Design the shaft that takes a worm gearbox's torque to the track sprocket of a remote-controlled mower; the yearly need is 400. The datum is the outboard end of the gearbox's hollow shaft, outward positive. The hollow shaft has a 25 mm bore, is keyed for 8 mm and runs from -112 to 0. A flange bearing with 30 mm bore sits from 123 to 161. The sprocket's hub, bore 25 and also keyed for 8 mm, runs from 162 to 207, with the sprocket's plane at 189. M12 bolts with washers close both ends. Torque is 92 N·m steady and 183 at peak, with 3.3 kN of track pull across the sprocket, in splashing mud.

The bores set the diameters: 25 mm at both ends and 30 between. The thick part, from 0 to 162, gives the gearbox and the hub a shoulder each, and the bearing slides over it from outside. All diameters are 0.03 mm under nominal so that a dealer can draw the shaft.

The critical place is the start of the hub's key seat at 164, 25 mm from the sprocket's plane. I count only the 21 mm core under the 4 mm deep seat: 90 MPa bending and 100 torsion, about 195 combined at peak. That calls for C45 and not mild steel.

The shaft ends 1 mm inside both hubs, so each washer presses on the hub and not on the shaft. It is turned and tapped from each end, then the key seats are milled, 70 mm long in the gearbox and 40 in the hub.

The part in CadQuery (millimetres):

```python
"""Drive shaft."""

import cadquery as cq

PITCH = {3: 0.5, 4: 0.7, 5: 0.8, 6: 1, 8: 1.25, 10: 1.5, 12: 1.75, 16: 2}
TRACK_Y = 535
SPROCKET_T = 12
AXLE_THREAD, AXLE_DRILL = 22, 29
REDUCER_Y = 290
REDUCER_HUB_L = 112
REDUCER_END = REDUCER_Y + REDUCER_HUB_L / 2
SHAFT_D, SHAFT_END_D, SHAFT_PLAY = 30, 25, 0.03
HUB_L = 45
HUB_PILOT_L = 24
HUB_Y = TRACK_Y - SPROCKET_T / 2 + HUB_PILOT_L - HUB_L
SHAFT_STEPS = (1 - REDUCER_HUB_L, 0, HUB_Y - REDUCER_END, HUB_Y + HUB_L - 1 - REDUCER_END)
KEY_W = 8
KEY_H = 7
KEY_DEPTH = 4
SHAFT_KEYS = ((-REDUCER_HUB_L / 2, 70), (SHAFT_STEPS[2] + 22, 40))  # middle, length


def key_seat(w, length, floor, middle):
    """A round-ended seat along a shaft on Z, with its floor at x = floor."""
    plane = cq.Plane(origin=(floor, 0, middle), xDir=(0, 0, 1), normal=(1, 0, 0))
    return cq.Workplane(plane).slot2D(length, w)


def tapped_end(d, thread, drill, z, way):
    """Half section of a blind tapped hole in a shaft's end at z, from its mouth to the drill's point."""
    core = (d - PITCH[d]) / 2
    return [(d / 2, z), (d / 2, z + way * thread), (core, z + way * thread), (core, z + way * drill), (0, z + way * (drill + 0.6 * core))]


def drive_shaft_section():
    (a, b, c, d), end, big = SHAFT_STEPS, (SHAFT_END_D - SHAFT_PLAY) / 2, (SHAFT_D - SHAFT_PLAY) / 2
    steps = [(end - 0.8, a), (end, a + 0.8), (end, b), (big - 0.5, b), (big, b + 0.5), (big, c - 0.5), (big - 0.5, c), (end, c), (end, d - 0.8), (end - 0.8, d)]
    return tapped_end(12, AXLE_THREAD + 4, AXLE_DRILL + 4, a, 1)[::-1] + steps + tapped_end(12, AXLE_THREAD + 4, AXLE_DRILL + 4, d, -1)


shaft = cq.Workplane("XZ").polyline(drive_shaft_section()).close().revolve(360, (0, 0, 0), (0, 1, 0))
for middle, length in SHAFT_KEYS:
    shaft = shaft.cut(key_seat(KEY_W, length, SHAFT_END_D / 2 - KEY_DEPTH, middle).extrude(KEY_H))

result = shaft
```
